- Needed: 20,000 a year, two to a watch.
- Joins a hinged cover of 0.9 mm nickel silver sheet to its hinge pin.
- Datum: pin axis, cover shut; "in" is toward the case centre, "up" away from the seam.
- Pin: 0.97 mm. Space between the fixed knuckles: 6.9 mm.
- The cover's edge is cut away to 0.95 mm round the pin. Beyond that its inner skin rises inward at about 45°, passing 0.5 mm outside the pin axis, curved to a 9.1 mm radius.
- A lift spring's tab, 3 mm wide, presses with about 10 N at 1.25 mm in and 1.1 mm up. Nothing may stand further inward there.
- The open cover stops on a heel about 1.7 mm from the pin. A thumb's 8 N at the rim, 55 mm away, then pulls the knuckle from the cover with about 260 N.

With 260 N trying to tear the cover off, I don't trust a seam along the edge of 0.9 mm sheet. The knuckle gets a tongue 0.4 mm thick that reaches 2.5 mm from the pin axis at 45° and laps about 1.4 mm under the cover's inner skin. Over 6.8 mm of length the solder has 9.5 mm², or 27 MPa if the load were even, and the tongue's section sees 95 MPa in plain tension. Bending comes on top, so the joint needs a test.

Tube and tongue are one drawn nickel silver section, cut to 6.8 mm and bored 1.0 mm. That leaves 0.05 mm at each end and 0.03 mm on the pin. The tongue is flat and the skin curved, so the solder fills up to 0.2 mm under its middle. Its inner face gives the lift spring a smooth track.

The part in CadQuery (millimetres):

```python
"""Middle knuckle."""

import cadquery as cq

MIDDLE_L = 6.8
KNUCKLE_D = 1.8
KNUCKLE_BORE = 1
TONGUE_L, TONGUE_T, TONGUE_OFFSET, TONGUE_RISE = 2.5, 0.4, 0.1, 45  # the middle knuckle's tongue laps under the cover


def tongued_section():
    """The drawn section of a middle knuckle; its tongue is soldered flat to the inside of the cover."""
    rise = cq.Location((0, 0, 0), (0, 0, 1), TONGUE_RISE)
    return (
        cq.Sketch()
        .circle(KNUCKLE_D / 2)
        .push([rise * cq.Location((TONGUE_L / 2, TONGUE_OFFSET, 0))])
        .slot(TONGUE_L - TONGUE_T, TONGUE_T)
        .reset()
        .clean()
    )


result = (
    cq.Workplane("YZ")
    .placeSketch(tongued_section().circle(KNUCKLE_BORE / 2, mode="s"))
    .extrude(MIDDLE_L)
)
```
